Two side arms hold a roller between them and swing on a common pivot. Only one arm is pushed by the adjusting nut, with up to 46 N m about the pivot. The part wanted here joins the arms, so that the other one carries its half of the roller's load.

Datum: the pivot's axis, midway between the arms. Their inner faces stand at X ±49.5 mm; each arm is 6 mm thick and, in the useful stretch, reaches 11 mm above and below the pivot's height. The frame's floor reaches 9 mm out from the pivot, and the roller's tread begins 57 mm out. The arms must stay square to the pivot's axis. Outdoors, dry, with drips. 120 a year.

Half of the 46 N m, 23 N m, has to cross from arm to arm as twist. A flat bar of 32 x 10 mm in 6061-T6 takes it at about 27 MPa, and fits between floor and roller. It is sawn and faced to 99 mm, so its ends set the arms' distance and keep them square.

Each end has two M5 threads, 12 mm deep and 10 mm apart, which pull the arm on. Screws in clearance holes could slip under the twist, so two 4 mm dowels stand outside them, 24 mm apart. Each then carries 23 N m / 24 mm = 960 N, or 76 MPa in shear.

The dowel holes are 3.98 mm, tight in the bar, so the dowels stay put when an arm comes off. They are 8 mm deep.

The part in OpenSCAD (millimetres):

```openscad
// Fork bar. Its dowels take the lever arm's turning force across to the other arm.
//
// The origin is the bar's own middle, which lies 30 mm out from the pivot's axis and 4 mm below it; Y runs outward and Z up.

$fn = 96;

CHEEK_X = 49.5;  // inner faces of the arms
ARM_T = 6;
FORK_BAR = [32, 10];
FORK_SCREW_GAP = 10;
FORK_THREAD = 12;
FORK_DOWEL_GAP = 24;
FORK_DOWEL = [4, 12];  // ISO 2338 dowels, tight in the bar and free in the arms
DOWEL_HOLE = 3.98;
SCREW = 5;
PITCH = 0.8;
DOWEL_DEPTH = FORK_DOWEL[1] - ARM_T + 2;
eps = 0.01;

// Flat-bottomed hole, going up from the origin
module bore(d, depth) {
    translate([0, 0, -eps])
        cylinder(d = d, h = depth + eps);
}

// Blind thread, with the tap drill's hole running on beneath
module tapped(d, pitch, depth) {
    bore(d, depth);
    bore(d - pitch, depth + 1.5 * pitch);
}

difference() {
    cube([2 * CHEEK_X, FORK_BAR[0], FORK_BAR[1]], center = true);

    for (s = [-1, 1], k = [-1, 1]) {
        translate([s * CHEEK_X, k * FORK_SCREW_GAP / 2, 0])
            rotate([0, -s * 90, 0])
                tapped(SCREW, PITCH, FORK_THREAD);
        translate([s * CHEEK_X, k * FORK_DOWEL_GAP / 2, 0])
            rotate([0, -s * 90, 0])
                bore(DOWEL_HOLE, DOWEL_DEPTH);
    }
}
```
